Under the rear of a cleaning robot hangs a flat ABS water tank, and this part closes it for good and locates it. Measured from the robot's centre, x forward and y left, the tank's rim follows a circle of 171.6 mm radius behind x = -60 (-29 outside y = ±149, where the front wall runs back 0.93 mm for each mm down from a height of 17 mm), with a notch 48 mm wide behind x = -130; the seat lies 1.3 mm inside it, 14.8 mm above the floor, with a ridge 0.4 mm high round the water's room, which ends at bulkheads at y = ±118. The chassis ledge above is at 18 mm. It offers a 4.5 mm hole at (-122, -92) and a crosswise slot 4.6 mm wide at (-122, 102), and a switch at (-74, -66) that wants a surface near 17 mm. An air nipple comes down at (-85, -75) through a soft bung for an 8 mm hole; the filling bung at (-100, 60) needs 12 mm. Spring catches rise at ±111 degrees, 164 to 167 mm out, from buttons whose tops are at 13 mm. The cloth drags with up to 13 N. Yearly: 30,000.

A lid that is never opened and must hold water is best welded, so it is ABS like the tank: the two melt into one. It is a flat moulding 1.8 mm thick with 0.15 mm of play in its seat, except at the front edges outside y = ±149, and its upper face is what presses the switch.

Two pegs, 4.3 mm thick, rise into the ledge. The one in the round hole fixes the place and the one in the slot the angle, so small errors in their spacing do no harm. They share the cloth's 13 N and carry it in shear close to the ledge. Each stands on a shoulder 8 mm wide and 1 mm high, and is hollow from below so that no sink mark or void forms. Once the lid is welded the shoulders end 0.4 mm under the ledge; the tank's rim, 17.7 mm up, meets the ledge first and keeps the lid off it.

Two slots, 9 mm long, let the catches through, with a small pad above each button. All of it draws straight up or down.

The lid is drawn on the crest of the ridge, and sinks 0.4 mm as this melts. Two sizes allow for this. The pads end at 13.7 mm in the drawing, and so come to rest 0.3 mm above the buttons; drawn at 13.3 mm, they would come down on them and could jam the catches. The sloping front edges outside y = ±149 come 0.37 mm nearer to the tank's wall. With the 0.21 mm of play lengthwise that they would otherwise have, they would foul it by 0.16 mm, so they are cut back by a further 0.4 mm, which leaves 0.24 mm after welding.

CAD program (FreeCAD, mm):

```python
"""Mop lid, drawn on the crest of the weld's ridge: 0.4 above its place after welding."""

import math
import FreeCAD as App
import Part
from FreeCAD import Vector

DRAFT = 0.6
LEDGE_Z = 18
MOP_R, MOP_X, MOP_Z, MOP_TOP, MOP_LID_Z = 171.6, -60, 2, 17.7, 15.2
MOP_WING_X, MOP_WING_Y, MOP_NOTCH_X, MOP_NOTCH_Y, LATCH_ANGLE = -29, 148.8, -132, 24, 111
NIPPLE_AT = (-85, -75)
FILLER_AT = (-100, 60)
MOP_PEGS = [(-122, -92), (-122, 102)]


def lean(z0, z1, draft):
    return abs(z1 - z0) * math.tan(math.radians(draft))


def outline(corners, z, inset=0.0):
    """The edges of a closed line at z through corners (x, y) or (x, y, radius), moved inward by inset."""
    points = [Vector(c[0], c[1], z) for c in corners]
    sense = math.copysign(1, sum(a.x * b.y - a.y * b.x for a, b in zip(points, points[1:] + points[:1])))
    bends = []
    for k, (point, corner) in enumerate(zip(points, corners)):
        u, v = (point - points[k - 1]).normalize(), (points[(k + 1) % len(points)] - point).normalize()
        point = point + Vector(-u.y - v.y, u.x + v.x, 0) * (sense * inset / (1 + u.dot(v)))
        if len(corner) < 3:
            bends.append([point])
            continue
        turn = math.atan2(u.cross(v).z, u.dot(v))
        radius = max(corner[2] - inset * sense * math.copysign(1, turn), 0.1)
        leg = radius * math.tan(abs(turn) / 2)
        middle = point + (v - u).normalize() * (radius * (1 / math.cos(turn / 2) - 1))
        bends.append([point - u * leg, middle, point + v * leg])
    edges = []
    for bend, following in zip(bends, bends[1:] + bends[:1]):
        if len(bend) == 3:
            edges.append(Part.Arc(*bend).toShape())
        edges.append(Part.LineSegment(bend[-1], following[0]).toShape())
    return edges


def prism(corners, z0, z1, draft=DRAFT, inset=0.0):
    """Extrudes the outline from z0, where it has its size, to z1; it narrows by the draft on the way."""
    start = outline(corners, z0, inset)
    end = outline(corners, z1, inset + lean(z0, z1, draft))
    faces = [Part.Face(Part.Wire(start)), Part.Face(Part.Wire(end))]
    for a, b in zip(start, end):
        if isinstance(a.Curve, Part.Circle):
            faces += Part.makeLoft([Part.Wire([a]), Part.Wire([b])], False, True).Faces
        else:
            a0, a1 = [vertex.Point for vertex in a.Vertexes]
            b0, b1 = [vertex.Point for vertex in b.Vertexes]
            faces.append(Part.Face(Part.makePolygon([a0, a1, b1, b0, a0])))
    return Part.Solid(Part.Shell(faces))


def pad(x0, x1, y0, y1, z0, z1):
    return prism([(x0, y0), (x1, y0), (x1, y1), (x0, y1)], z0, z1)


def block(x0, x1, y0, y1, z0, z1):
    return Part.makeBox(x1 - x0, y1 - y0, z1 - z0, Vector(x0, y0, z0))


def boss(x, y, z0, z1, d):
    return Part.makeCone(d / 2, d / 2 - lean(z0, z1, DRAFT), z1 - z0, Vector(x, y, z0))


def rod(x, y, z0, z1, d):
    return Part.makeCylinder(d / 2, z1 - z0, Vector(x, y, z0))


def across(profile, y0, y1):
    """A profile of (x, z) corners, extruded along y."""
    points = [Vector(x, y0, z) for x, z in profile]
    return Part.Face(Part.makePolygon(points + points[:1])).extrude(Vector(0, y1 - y0, 0))


def at_latches(shape):
    return [shape.rotated(Vector(0, 0, 0), Vector(0, 0, 1), side * LATCH_ANGLE) for side in (-1, 1)]


LID_FACE = MOP_LID_Z + 1.8
LATCH_R = 164
LATCH_T = 1.4
LATCH_BARB = 1.2
BUTTON_Z = (4.6, 13)
MOP_PEG_TOP = 24.5
WELD_SINK = 0.4  # the height of the weld's ridge, by which the lid sinks as this melts


def mop_plan(z0, z1, draft, inset):
    """The module's front edge, with its wings and the notch for the emptying port."""
    half = [(MOP_X, MOP_WING_Y, 0.5), (MOP_WING_X, MOP_WING_Y), (MOP_WING_X, 200), (-200, 200), (-200, MOP_NOTCH_Y), (MOP_NOTCH_X + 2, MOP_NOTCH_Y, 6)]
    return prism(half + [(x, -y, *r) for x, y, *r in half[::-1]], z0, z1, draft, inset)


def mop_body(inset, low, back=0.0):
    """The room in the tank from the height low. Its sloping front edges are cut back by back."""
    top = MOP_TOP + 1
    bowl = Part.makeCone(MOP_R - inset - 0.5, MOP_R - inset, top - low, Vector(0, 0, low))
    nose = across([(MOP_WING_X - 14.5 - inset * 1.4, MOP_Z - 0.5), (MOP_WING_X + 2.5 - inset * 1.4, MOP_TOP + 2), (0, MOP_TOP + 2), (0, MOP_Z - 0.5)], -200, 200)
    return bowl.common(mop_plan(top + 0.5, 0, 1, inset)).cut(nose.translated(Vector(-back, 0, 0)))


top = LID_FACE
lid = mop_body(1.45, MOP_LID_Z, WELD_SINK).common(block(-200, 0, -200, 200, MOP_LID_Z, top))
lid = lid.fuse([
    *at_latches(pad(169.5, MOP_R - 0.3, -7.2, 7.2, top, BUTTON_Z[1] + 0.3 + WELD_SINK)),
    *(boss(x, y, top, LEDGE_Z, 8) for x, y in MOP_PEGS),
    *(boss(x, y, LEDGE_Z, MOP_PEG_TOP, 4.3) for x, y in MOP_PEGS),
]).removeSplitter()
lid = lid.cut([
    *at_latches(block(LATCH_R - 1.6, LATCH_R + LATCH_T + LATCH_BARB + 0.4, -4.5, 4.5, 10, 20)),
    rod(*NIPPLE_AT, 10, 20, 8),
    rod(*FILLER_AT, 10, 20, 12),
    *(boss(x, y, MOP_LID_Z, 22, 2) for x, y in MOP_PEGS),
]).removeSplitter()

result = lid
Part.show(result)
```
